- One side of a two-piece wheel for a small pneumatic tyre. The tyre must go on by hand, without levers.
- Datum: the plane where the two pieces meet, on the wheel's axis; z points away from it.
- Tyre: bead seat 100 mm across; the bead's outer face rests at z = 33 and needs a flange 130 mm across.
- Inner tube: valve stem 8.4 mm thick, pointing inward at z = 14.
- Hub: face 46 mm across with six M5 threads on a 34 circle. A 21.9 mm cap centres the wheel.
- Loads: 1 bar, 360 N down, 108 N sideways at the tread, 24 N m.
- Stones, water and road salt.
- 40 pieces a year; both sides of a wheel should be one part number.

Splitting the wheel at its middle lets the tyre slide over one half before the other closes it. The shape is a thin stepped bowl. At 40 a year I spin it from 2.5 mm 5052 over one mandrel: press tools would not pay, and machining would waste most of a thick blank.

The flat disc becomes a 100 mm drum, then a flange at z = 33, then a lip that turns outward to z = 42 and stiffens the edge. The bends have an inner radius of 5 mm, which suits spinning.

Two discs back to back give 5 mm of metal at the hub. Four M8 bolts on a 70 mm circle join them, outside the hub's face, so the wheel leaves the hub with its tyre still on. At 1 bar the tyre pushes the halves apart with about 2.2 kN (0.1 N/mm² on the ring between the bead, 50 mm from the axis, and the tyre's widest point, 98 mm from it), so loosening these four bolts on a full tyre can hurt someone. Each half therefore carries a label, "Let the air out first", on the floor of the bowl between two bolts, opposite the valve hole. It is laminated polyester, against water and salt, and is stuck on after coating. At 28 x 12 mm, its long side across the radius, it fits on the flat between the hub's edge, 23 mm from the axis, and the bend, which starts at 42.5 mm. The centre hole is 22.1 mm for the cap. Each half has a 10 mm valve hole, though only one is used, because that keeps the two halves the same part. Powder coating keeps salt off. The centre hole is masked for it: a coat of 0.06 to 0.1 mm would narrow the hole by 0.12 to 0.2 mm, and the cap has only 0.2 mm of play. A comment beside the cap's size in the program calls for this masking.

The part in FreeCAD (millimetres):

```python
"""Rim half."""

import math
import FreeCAD as App
import Part
from FreeCAD import Vector

BEAD_D, RIM_W, RIM_D, RIM_LIP = 100, 66, 130, 9  # 4 inch split rim
RIM_T, RIM_R = 2.5, 5
RIM_PCD, RIM_BOLTS, HUB_PCD, HUB_SCREWS = 70, 4, 34, 6
VALVE_HOLE, VALVE_Z = 10, 14
CAP_D = 22  # mask the centre hole when powder coating
CLEAR = {3: 3.4, 4: 4.5, 5: 5.5, 6: 6.6, 8: 9}  # ISO 273


def ring(pcd, count, start=0):
    return [Vector(pcd / 2 * math.cos(a), pcd / 2 * math.sin(a), 0) for a in (math.radians(start + k * 360 / count) for k in range(count))]


def drill(shape, d, depth, places, normal=Vector(0, 0, 1)):
    return shape.cut([Part.makeCylinder(d / 2, 2 * depth, p - normal * depth, normal) for p in places])


def rounded(points, radii):
    """A face with the points as corners, each rounded to its radius (0 stays sharp)."""
    corners = []
    for i, (p, r) in enumerate(zip(points, radii)):
        u = (points[i - 1] - p).normalize()
        v = (points[(i + 1) % len(points)] - p).normalize()
        half = u.getAngle(v) / 2
        middle = p + (u + v).normalize() * (r / math.sin(half) - r)
        corners.append((p + u * (r / math.tan(half)), middle, p + v * (r / math.tan(half))))
    edges, last = [], corners[-1][2]
    for (start, middle, end), r in zip(corners, radii):
        edges.append(Part.LineSegment(last, start).toShape())
        if r > 0:
            edges.append(Part.Arc(start, middle, end).toShape())
        last = end
    return Part.Face(Part.Wire(edges))


def strip(points, t, r=None):
    """The section of a bent sheet: the points trace one face, and the metal lies to their left."""
    r, near = r or t, [Vector(x, 0, z) for x, z in points]
    left = [Vector(a.z - b.z, 0, b.x - a.x).normalize() for a, b in zip(near, near[1:])]
    far = [p + (m + n) * (t / (1 + m.dot(n))) for p, m, n in zip(near, left[:1] + left, left + left[-1:])]
    near_r, far_r = [0], [0]
    for m, n in zip(left, left[1:]):
        near_outside = m.cross(n).y < 0
        near_r.append(r + t if near_outside else r)
        far_r.append(r if near_outside else r + t)
    near_r.append(0)
    far_r.append(0)
    return rounded(near + far[::-1], near_r + far_r[::-1])


RIM_FACE = [(CAP_D / 2 + 0.05, 0), (BEAD_D / 2, 0), (BEAD_D / 2, RIM_W / 2), (RIM_D / 2, RIM_W / 2), (RIM_D / 2, RIM_W / 2 + RIM_LIP)]

rim = strip(RIM_FACE, RIM_T, RIM_R).revolve(Vector(0, 0, 0), Vector(0, 0, 1), 360)
rim = drill(rim, CLEAR[5], 4, ring(HUB_PCD, HUB_SCREWS))
rim = drill(rim, CLEAR[8], 4, ring(RIM_PCD, RIM_BOLTS, 45))  # label between two, opposite the valve hole: "Let the air out first"
rim = drill(rim, VALVE_HOLE, 4, [Vector(BEAD_D / 2, 0, VALVE_Z)], Vector(1, 0, 0))

result = rim
Part.show(result)
```
